- Job: carries one driven wheel and one front caster of a mobile robot, and rocks on a pivot to follow the floor.
- Datum: x to the rear from the axle, z up from the floor.
- Gearmotor at (0, 100): flange on the inner face, 52 mm nose passing outward, four M6 on a 74 mm circle at 45°.
- Pivot boss at (-135, 100), with a 39.7 mm spigot.
- A fixed bolt head, 13 mm across, stands 65 mm above the pivot. It must stop the swing at ±3.5°.
- Caster pad: 62 mm wide and 10 mm thick, underside at z 145, from x -336 to -175. The caster wheel sweeps a 96 mm radius round x -304, up to z 125, and touches the floor 32 mm from that axis.
- Ballast plates, 80 × 74 mm, centred at (148, 85), on two M8 screws 44 mm apart.
- Sideways room: 26 mm, between frame and wheel.
- Load: up to 1,300 N from the wheel, 38.5 mm outside the arm's mid-plane.
- Indoors; 1,000 a year.

Motor, boss, stop and ballast all lie flat against this arm or pass straight through it, so a flat plate does the job. I laser cut it from 12 mm steel S235, which welds well to boss and caster pad and gives the M8 ballast screws a full thread.

At the pivot hole the wheel load bends it with 1,300 × 135 / 16,900 = 10 MPa. The front is worse, most of all in reverse, when the caster wheel swings forward to x -336. There it balances the driven wheel with 1,300 × 135 / 201 = 870 N, and at x -215 the arm is only 19 mm deep. With the pad welded on, that makes 870 × 121 / 2,340 = 45 MPa. The wheel also twists the arm by 1,300 × 0.0385 = 50 N m, about 12 MPa in the 96 mm deep part between pivot and axle. All three are low beside the steel's 235 MPa, which keeps the wheel upright.

The stop is a 21 mm hole round the 13 mm bolt head. That leaves 4 mm each way, and 4 mm at 65 mm is 3.5°. An ear on the top edge makes room for it.

At the front the lower edge climbs from z 66 to 130 to clear the swivelling caster, and the arm ends at x -235. There 60 mm of its top edge lies under the pad for welding. Boss and motor nose get holes of 40 and 52.4 mm.

CAD program (CadQuery, mm):

```python
"""Bogie arm, drawn flat: x to the rear from the axle, y up from the floor, z through the thickness."""

import cadquery as cq

CLEAR = {3: 3.4, 4: 4.5, 5: 5.5, 6: 6.6, 8: 9, 10: 11}
WHEEL_D = 200
CASTER_Y = 304
CASTER_H = 145
CASTER_PLATE = 64
PAD_L = 161
PIVOT_Y = -135
PIVOT_Z = 100
PIVOT_BOSS = 44
ARM_T = 12
STOP_RISE = 65
STOP_HOLE = 21
WEIGHT_AT = (148, 85)
WEIGHT_BOLTS = 44
MOTOR_NOSE = 50
MOTOR_CIRCLE = 74
SIDES = (1, -1)


def outline(points, thickness):
    """A plate through corners (u, v); a third number is that corner's radius."""
    plate = cq.Workplane("XY").polyline([p[:2] for p in points]).close().extrude(thickness)
    for u, v, radius in (p for p in points if len(p) > 2):
        plate = plate.edges(cq.selectors.NearestToPointSelector((u, v, thickness / 2))).fillet(radius)
    return plate


def weight_bolts():
    return [(WEIGHT_AT[0] + side * WEIGHT_BOLTS / 2, WEIGHT_AT[1]) for side in SIDES]


def make_bogie_arm():
    pad_end = CASTER_PLATE / 2 + CASTER_Y - PAD_L
    plan = [(-235, CASTER_H), (-235, 130, 5), (-195, 122, 20), (-165, 66, 20), (-50, 50, 20), (186, 58, 8), (186, 122, 8), (70, 126, 20),
            (35, 152, 20), (-95, 152, 15), (-115, 184, 10), (-155, 184, 10), (8 - pad_end, CASTER_H)]
    arm = outline(plan, ARM_T)
    # axle
    arm = (
        arm.faces(">Z").workplane(origin=(0, WHEEL_D / 2, ARM_T))
        .pushPoints([(0, 0)]).hole(MOTOR_NOSE + 2.4)
        .polarArray(MOTOR_CIRCLE / 2, 45, 360, 4).hole(CLEAR[6])
    )
    return (
        arm.faces(">Z").workplane(origin=(0, 0, ARM_T))
        .pushPoints([(PIVOT_Y, PIVOT_Z)]).hole(PIVOT_BOSS - 4)
        .pushPoints([(PIVOT_Y, PIVOT_Z + STOP_RISE)]).hole(STOP_HOLE)
        .pushPoints(weight_bolts()).hole(8)
    )


result = make_bogie_arm()
```
